- Closes the underside of a valve's pilot housing, which holds two small solenoids, and guides the valve's electrical plug.
- Datum: valve sole z=0, up positive; y=0 at the front solenoid's axis, the rear one at y=14.5.
- Housing (PBT-GF30): 10.3 mm wide; wall undersides at z=1.2 from y=−6.4 to 25. Its rear wall has a window, 8.8 mm wide at z=1.2 and 8 mm at z=12.8, to be closed too.
- Solenoid frames must be held up at z=1.2. Their 4.5 mm pole feet reach down to z=0.
- Two pin strips, centred together at y=7.25: four pins at 2 mm pitch, bars 2.5 mm deep below z=1.2, pin tips at z=−9.3. They must stay put when the valve is unplugged.
- Socket: 4 mm square, top at z=−4.8, centred below a 6.6 mm square opening in the base.
- 140,000 a year; never reopened.

The housing is never reopened, so the floor is welded on, and it is moulded in the same PBT-GF30 to weld well. It is a 1.2 mm plate that bears on the solenoid frames as it closes. A wedge at the rear, 1.6 mm thick at its foot, fills the window, so one piece shuts both openings. A flat plate would meet the walls and the frames together at z=1.2, which leaves the weld nothing to melt. So the plate has a step 0.1 mm deep under the front and side walls, which are 1 mm thick, and on the step a pointed melting ridge, 0.4 mm high and 0.5 mm wide at its root. The ridge meets the walls while the plate is still 0.4 − 0.1 = 0.3 mm short of the frames, and melts down over that way. Its section, 0.5 × 0.4 / 2 = 0.1 mm², just fills the 1 × 0.1 mm under the walls, so the melt doesn't hold the plate off the frames. Beside the 1.6 mm wedge the walls are only 0.75 mm thick, so the ridge stops 0.4 mm short of the rear edge: there 1.2 × 0.1 = 0.12 mm³ of melt fills 1.6 × 0.75 × 0.1 = 0.12 mm³.

Two 4.7 mm holes let the pole feet through to the sole.

The pin strips drop into a pocket from above. Its 0.8 mm shelf has four 1 mm holes: the pins pass and the bars can't, so unplugging doesn't pull them out.

Round the pins hangs a square shroud, 6.4 mm outside and 4.4 mm inside. It has 0.1 mm a side in the base's opening and 0.2 mm round the socket. It ends at z=−9.8, 0.5 mm beyond the pin tips, and has a flared mouth, so the shroud finds the socket before the pins do.

The model, in FreeCAD:

```python
"""Head floor. Welded under the head's walls until it bears on the yokes. Its shroud traps the pin strips and finds the socket ahead of the pins. Here the front solenoid's axis, the brief's y=0, lies at y=82"""

import math

import FreeCAD as App
import Part
from FreeCAD import Vector

DRAFT = 0.5
DEPTH = 107
BAR = 2.5
COIL_PITCH = 2
PILOT_YS = (82, 96.5)
CONTACT_Y, SHROUD = sum(PILOT_YS) / 2, 3.2  # middle and half width of a valve's plug
VALVE_W = 10.3
FLOOR_H = 1.2
FLOOR_Y = 75.6
YOKE_TOP = 12.8
POLE_D = 3.7
STEP_W, STEP_Z = 1.03, FLOOR_H - 0.1  # step under the housing's front and side walls, just wider than they are
RIDGE_W, RIDGE_H = 0.5, 0.4  # melting ridge on the step; its melt just fills the gap under the walls


def prism(points, way):
    return Part.Face(Part.makePolygon(points + points[:1])).extrude(way)


def square(half, z):
    points = [Vector(x * half, CONTACT_Y + y * half, z) for x, y in [(-1, -1), (1, -1), (1, 1), (-1, 1)]]
    return Part.makePolygon(points + points[:1])


def plug_outline(half, z, r=0.3):
    c = half - r
    arcs = []
    for i, (x, y) in enumerate([(1, 1), (-1, 1), (-1, -1), (1, -1)]):
        centre = Vector(x * c, CONTACT_Y + y * c, z)
        angles = [math.radians(90 * i + a) for a in (0, 45, 90)]
        arcs.append([centre + Vector(r * math.cos(a), r * math.sin(a), 0) for a in angles])
    edges = []
    for i, arc in enumerate(arcs):
        edges.append(Part.Arc(*arc).toShape())
        edges.append(Part.LineSegment(arc[2], arcs[(i + 1) % 4][0]).toShape())
    return Part.Wire(edges)


def drafted_plug(half, a, b):
    """The plug's outline taken from a to b, narrowing by the draft."""
    inset = abs(b - a) * math.tan(math.radians(DRAFT))
    return Part.makeLoft([plug_outline(half, a), plug_outline(half - inset, b, 0.3 - inset)], True, True)


VALVE_PINS = [(x * COIL_PITCH / 2, y * COIL_PITCH / 2) for y in (-1, 1) for x in (-1, 1)]


def rear_window():  # the wedge that fills the window in the housing's rear wall
    outline = [(-4.4, STEP_Z), (4.4, STEP_Z), (4.4, FLOOR_H), (4, YOKE_TOP), (-4, YOKE_TOP), (-4.4, FLOOR_H)]  # its foot stands on the step
    window = prism([Vector(x, DEPTH, z) for x, z in outline], Vector(0, -1.6, 0))
    slope = [(DEPTH - 1.6, FLOOR_H), (DEPTH - 1.35, YOKE_TOP), (DEPTH - 1.6, YOKE_TOP)]
    return window.cut(prism([Vector(-5, y, z) for y, z in slope], Vector(10, 0, 0)))


def melting_ridges():
    """One along the front wall and one along each side wall, under the middle of the wall."""
    x, y, rear = VALVE_W / 2 - 0.5, FLOOR_Y + 0.5, DEPTH - 0.4  # the walls are thinner beside the wedge, so the ridges stop short
    section = [(-RIDGE_W / 2, STEP_Z), (RIDGE_W / 2, STEP_Z), (0, STEP_Z + RIDGE_H)]
    front = prism([Vector(-x, y + u, z) for u, z in section], Vector(2 * x, 0, 0))
    sides = [prism([Vector(side * x + u, rear, z) for u, z in section], Vector(0, y - RIDGE_W / 2 - rear, 0)) for side in (-1, 1)]
    return [front, *sides]


shelf = FLOOR_H - BAR
floor = Part.makeBox(VALVE_W, DEPTH - FLOOR_Y, STEP_Z, Vector(-VALVE_W / 2, FLOOR_Y, 0))
floor = floor.multiFuse([
    Part.makeBox(VALVE_W - 2 * STEP_W, DEPTH - FLOOR_Y - STEP_W, FLOOR_H - STEP_Z, Vector(STEP_W - VALVE_W / 2, FLOOR_Y + STEP_W, STEP_Z)),  # bears on the yokes
    *melting_ridges(),
    rear_window(),
    Part.makeBox(2 * 4.12, DEPTH - 1 - 102.5, 0.6, Vector(-4.12, 102.5, FLOOR_H)),
    drafted_plug(SHROUD, 0, -9.8),
]).removeSplitter()

floor = floor.cut(drafted_plug(COIL_PITCH + 0.2, -9.8, shelf - 0.8))
lead = COIL_PITCH + 0.6
lead_in = Part.makeLoft([square(lead, -9.8), square(lead - 0.7 * math.tan(math.radians(35)), -9.1)], True, True)
floor = floor.cut(lead_in)
floor = floor.cut(Part.Face(plug_outline(COIL_PITCH + 0.15, shelf)).extrude(Vector(0, 0, BAR)))
for x, y in VALVE_PINS:
    floor = floor.cut(Part.makeCylinder(0.5, 0.8, Vector(x, CONTACT_Y + y, shelf - 0.8)))
for y in PILOT_YS:
    floor = floor.cut(Part.makeCylinder((POLE_D + 1) / 2, FLOOR_H, Vector(0, y, 0)))

result = floor.removeSplitter()
Part.show(result)
```
